Design the lid of a tug's control cabinet: a sloping front with a door for the touchscreen, then a level roof for buttons and lamps.

Datum: middle of the cabinet's front face; y runs back.
- The cabinet below is 560 × 700 mm with 30 mm front corners. The top starts 356 mm above the deck, rises at 17.5° and levels off at 500 mm.
- A door of 481 × 386 mm, with 3 mm of gap all round, is centred 228 mm up the slope. Its frame is welded behind.
- Seven 22 mm control units: x = ±66 and ±198 at y = 515; x = −198, −66 and 198 at y = 600. One of them is the emergency stop, which gets slapped.
- An M12 antenna at (40, 645), and a grommet for a 10 mm hole in 2 mm sheet at (87, 645).
- Drips must not reach the electrics. 120 a year.

Slope and roof are one sheet of 2 mm DC01 with a single bend at the ridge, so no seam lies above the electrics there. The bend is 2 mm inside, sharp enough to look like an edge.

The ridge falls 457 mm behind the front, which makes the slope 479 mm long and leaves 243 mm of level roof for two rows of controls. The 487 × 392 mm door opening starts 32 mm above the front edge and ends 55 mm short of the ridge, clear of the bend.

The sheet lies over the cabinet's walls and is welded to them, so its edge covers theirs. Its front corners are cut to 30 mm to follow the walls.

All holes are made in the flat: 22.3 mm for the controls, 12.5 for the antenna and 10 for the grommet.

The model, in CadQuery:

```python
"""Cabinet top, drawn where it sits on the tug: y = 0 lies 5 mm ahead of the cabinet's front face, so each y is 5 more than in the brief, and z = 0 is the floor, 330 mm below the deck."""

from math import cos, radians, sin, tan
import cadquery as cq

CAB_X = 280
CAB_FRONT = 5
CAB_REAR = 705
CAB_R = 30
CAB_T = 2
ROOF_Z, BROW_Z, SLOPE = 830, 686, 17.5
RIDGE_Y = CAB_FRONT + (ROOF_Z - BROW_Z) / tan(radians(SLOPE))
DOOR_W = 481
DOOR_GAP = 3
TOP_DOOR_H = 386
TOP_DOOR_UP = 228
BUTTON_PITCH, BUTTON_Y, BEACON_Y, BUTTON_HOLE = 132, 520, 605, 22.3  # IEC 60947-5-1 holes
BUTTON_XS = [BUTTON_PITCH * (k - 1.5) for k in range(4)]
ANTENNA_AT = (40, 650)
ANTENNA_THREAD = 12
BLANK_AT = (87, 650)
BLANK_HOLE = 10
EDGE_BREAK = 0.3  # large blanks are brushed, and the break is drawn where a hand meets them; small ones are tumbled

SLOPE_PLANE = cq.Plane(
    origin=(0, CAB_FRONT, BROW_Z),
    xDir=(1, 0, 0),
    normal=(0, -sin(radians(SLOPE)), cos(radians(SLOPE))),
)

ROOF_HOLES = [(x, BUTTON_Y) for x in BUTTON_XS] + [(BUTTON_XS[k], BEACON_Y) for k in (0, 1, 3)]

# Side view of the bent sheet, its front edge square to the slope
ridge = (RIDGE_Y, ROOF_Z)
inner_ridge = (RIDGE_Y + CAB_T * tan(radians(SLOPE / 2)), ROOF_Z - CAB_T)
side = [
    (CAB_FRONT, BROW_Z),
    ridge,
    (CAB_REAR, ROOF_Z),
    (CAB_REAR, ROOF_Z - CAB_T),
    inner_ridge,
    (CAB_FRONT + CAB_T * sin(radians(SLOPE)), BROW_Z - CAB_T * cos(radians(SLOPE))),
]

top = (
    cq.Workplane("YZ")
    .polyline(side)
    .close()
    .extrude(CAB_X, both=True)
    .edges(cq.selectors.NearestToPointSelector((0, *ridge)))
    .fillet(2 * CAB_T)
    .edges(cq.selectors.NearestToPointSelector((0, *inner_ridge)))
    .fillet(CAB_T)
    .faces("<Y")
    .edges("not |X")
    .fillet(CAB_R)
)

door_opening = (
    cq.Workplane(SLOPE_PLANE)
    .center(0, TOP_DOOR_UP)
    .box(DOOR_W + 2 * DOOR_GAP, TOP_DOOR_H + 2 * DOOR_GAP, 3 * CAB_T)
)
top = top.cut(door_opening)

# The long cut edges on both faces, but not the lines of the bend
top = (
    top.edges()
    .filter(lambda e: e.Length() > 2 * CAB_T and abs(e.Center().y - RIDGE_Y) > CAB_T)
    .chamfer(EDGE_BREAK)
)

top = (
    top.copyWorkplane(cq.Workplane("XY", origin=(0, 0, ROOF_Z)))
    .pushPoints(ROOF_HOLES)
    .hole(BUTTON_HOLE, CAB_T)
    .pushPoints([ANTENNA_AT])
    .hole(ANTENNA_THREAD + 0.5, CAB_T)
    .pushPoints([BLANK_AT])
    .hole(BLANK_HOLE, CAB_T)
)

result = top
```
